Design the body of a gas regulator: 20.7 bar, oxygen included, 1,200 a year. Heights run from the line's axis towards the knob.

Supply and outlet tubes, 12.7 × 10.2 mm, butt-weld on opposite sides at 27.5 mm radius. A guide, 11.9 mm across, stands on a well floor at −12. Above it a 10 mm poppet closes upwards on a 15 × 2.5 mm plastic seat whose underside is at 11. An M18×1 retainer lands on a shoulder at 13.42. A 56 mm diaphragm lies at 25, free over 50 mm, and senses outlet pressure. An M60×1.5 ring, reaching down to 12, clamps it with 12 kN.

Two 1/4 inch female face-seal ports at −4, each 30° off the square to the line, with beads at 15.8 mm radius, read supply and outlet. Two M5 screws 25.4 mm apart hold the base at −16. Purge gas must reach every passage.

Oxygen and welding call for 316L. At 1,200 a year I turn it from bar in two chuckings, mill the ports and electropolish it.

Supply gas enters the 12 mm well directly. The outlet drilling stops short of the well and meets a 9 mm riser from the chamber floor, leaving 7 mm of steel between riser and well. One gauge port runs into the well. The other meets a 3 mm riser to the chamber, so it reads outlet pressure. All passages are straight drillings that meet.

The chamber is 50 mm wide and 5 mm deep. Its 4 mm wall has 2.07 × 25 / 4 = 13 MPa if supply pressure gets through.

Each tube port is a 2 mm stub in an 18 mm recess, so the weld joins equal walls. The seat's pocket is 2.42 mm deep, so the retainer squeezes the seat 0.08 mm and then stops on steel.

CAD program (CadQuery, mm):

```python
"""Regulator body."""

from math import cos, radians, sin
import cadquery as cq

TUBE, TUBE_BORE = 12.7, 10.2  # 1/2 inch tube
STUB_BORE = 4.6
WELD_STUB = 2
BODY_RECESS = 18
EDGE = 0.3  # broken edges
BEAD_HIGH, BEAD_WIDE = 0.4, 1.4
QUARTER_THREAD = 14.29
QUARTER_BEAD = 7.85
QUARTER_DEEP = 12.7
PORT_CORE, PORT_TAPPED, PORT_CORE_DEEP, PORT_POCKET, PORT_LEAD = 12.9, 9.4, 11.6, 12.3, 0.5  # the pocket centres the gasket and takes a male's nose
BODY, BASE_Z, BODY_THREAD, BODY_THREAD_Z = 57, -16, 60, 10
BODY_THREAD_END = 22
RIM, RIM_Z, DIAPHRAGM_Z, CHAMBER, FLOOR_Z = 58, 27, 25, 50, 20
WELL, WELL_Z, RISER, RISER_AT = 12, -12, 9, 17.5  # poppet well and gas ways
GAUGE_Z, GAUGE_ANGLE = -4, 30
GAUGE_RISER, GAUGE_RISER_AT = 3, 11.5
MOUNT, MOUNT_SPAN, MOUNT_DEEP = 5, 25.4, 7  # M5 holes; the base goes on a stand-off, which gives spanners room at the nuts on the line's ends
OUTLET_END, GAUGE_END = 13.5, 10.5  # where their drillings end
SEAT = 15
SEAT_THICK = 2.5
SEAT_EDGE = 0.1
LEDGE_Z = 11
SEAT_SQUEEZE = 0.08  # 3%, within the seat's spring, with the retainer home on its shoulder; the pocket is so much shallower than the seat is thick
RETAINER = 18
DIAPHRAGM = 56
RETAINER_Z = LEDGE_Z + SEAT_THICK - SEAT_SQUEEZE
PORT_AT = BODY / 2 - 1
GAUGE_BEAD_AT = BODY / 2 - QUARTER_DEEP


def rod(d, z0, z1, *points):
    """Upright rods at the given points."""
    return cq.Workplane("XY", origin=(0, 0, z0)).pushPoints(points).circle(d / 2).extrude(z1 - z0)


def radial(angle, z, r):
    """The plane at that radius whose z points away from the axis at that angle and height."""
    x, y = cos(radians(angle)), sin(radians(angle))
    return cq.Plane((r * x, r * y, z), (0, 0, 1), (x, y, 0))


def cross_rod(d, angle, z, r0, r1):
    return cq.Workplane(radial(angle, z, r0)).circle(d / 2).extrude(r1 - r0)


def port_end():
    """The end of a gauge port, from its lead-in to its floor; z = 0 is the bead's crest."""
    lead_z = QUARTER_DEEP - PORT_CORE_DEEP
    return (
        cq.Workplane("XZ")
        .moveTo(0, -BEAD_HIGH)
        .lineTo((QUARTER_BEAD - BEAD_WIDE) / 2, -BEAD_HIGH)
        .threePointArc((QUARTER_BEAD / 2, 0), ((QUARTER_BEAD + BEAD_WIDE) / 2, -BEAD_HIGH))
        .lineTo(PORT_POCKET / 2 - EDGE, -BEAD_HIGH)
        .lineTo(PORT_POCKET / 2, -BEAD_HIGH + EDGE)
        .lineTo(PORT_POCKET / 2, lead_z - PORT_LEAD)
        .lineTo(PORT_CORE / 2, lead_z)
        .lineTo(PORT_CORE / 2, QUARTER_DEEP)
        .lineTo(0, QUARTER_DEEP)
        .close()
        .revolve(360, (0, 0), (0, 1))
    )


profile = [
    (0, BASE_Z),
    (BODY / 2 - 1.5, BASE_Z),
    (BODY / 2, BASE_Z + 1.5),
    (BODY / 2, BODY_THREAD_Z),
    (BODY_THREAD / 2 - 0.7, BODY_THREAD_Z),
    (BODY_THREAD / 2, BODY_THREAD_Z + 0.7),
    (BODY_THREAD / 2, BODY_THREAD_END - 0.7),
    (BODY_THREAD / 2 - 0.7, BODY_THREAD_END),
    (RIM / 2, BODY_THREAD_END),
    (RIM / 2, RIM_Z),
    ((DIAPHRAGM + 0.1) / 2, RIM_Z),
    ((DIAPHRAGM + 0.1) / 2, DIAPHRAGM_Z),
    (CHAMBER / 2 + EDGE, DIAPHRAGM_Z),
    (CHAMBER / 2, DIAPHRAGM_Z - EDGE),
    (CHAMBER / 2, FLOOR_Z),
    (RETAINER / 2, FLOOR_Z),
    (RETAINER / 2, RETAINER_Z),
    ((SEAT + 0.05) / 2, RETAINER_Z),
    ((SEAT + 0.05) / 2, LEDGE_Z),
    (WELL / 2 + SEAT_EDGE, LEDGE_Z),
    (WELL / 2, LEDGE_Z - SEAT_EDGE),
    (WELL / 2, WELL_Z),
    (0, WELL_Z),
]
body = cq.Workplane("XZ").polyline(profile).close().revolve(360, (0, 0), (0, 1))

for angle, inward in ((0, 0), (180, OUTLET_END)):  # inlet to the well, outlet to its riser
    # a stub for a tube to butt on, freed by a recess
    body = (
        body.cut(cross_rod(BODY_RECESS, angle, 0, PORT_AT - WELD_STUB, BODY))
        .union(cross_rod(TUBE, angle, 0, PORT_AT - WELD_STUB, PORT_AT))
        .cut(cross_rod(TUBE_BORE, angle, 0, inward, BODY))
    )

for angle, inward in ((90 - GAUGE_ANGLE, 0), (90 + GAUGE_ANGLE, GAUGE_END)):  # face seal 1/4 female
    end = port_end().val().moved(cq.Location(radial(angle, GAUGE_Z, GAUGE_BEAD_AT)))
    body = (
        body.cut(cross_rod(QUARTER_THREAD, angle, GAUGE_Z, BODY / 2 - PORT_TAPPED, BODY))
        .cut(cq.Workplane(obj=end))
        .cut(cross_rod(STUB_BORE, angle, GAUGE_Z, inward, BODY))
    )

gauge_riser_at = (
    GAUGE_RISER_AT * cos(radians(90 + GAUGE_ANGLE)),
    GAUGE_RISER_AT * sin(radians(90 + GAUGE_ANGLE)),
)
mounts = [(0, MOUNT_SPAN / 2), (0, -MOUNT_SPAN / 2)]
body = (
    body.cut(rod(RISER, 0, FLOOR_Z, (-RISER_AT, 0)))
    .cut(rod(GAUGE_RISER, GAUGE_Z, FLOOR_Z, gauge_riser_at))
    .cut(rod(MOUNT, BASE_Z, BASE_Z + MOUNT_DEEP, *mounts))
    .cut(rod(MOUNT - 0.8, BASE_Z, BASE_Z + MOUNT_DEEP + 2, *mounts))
)

result = body
```
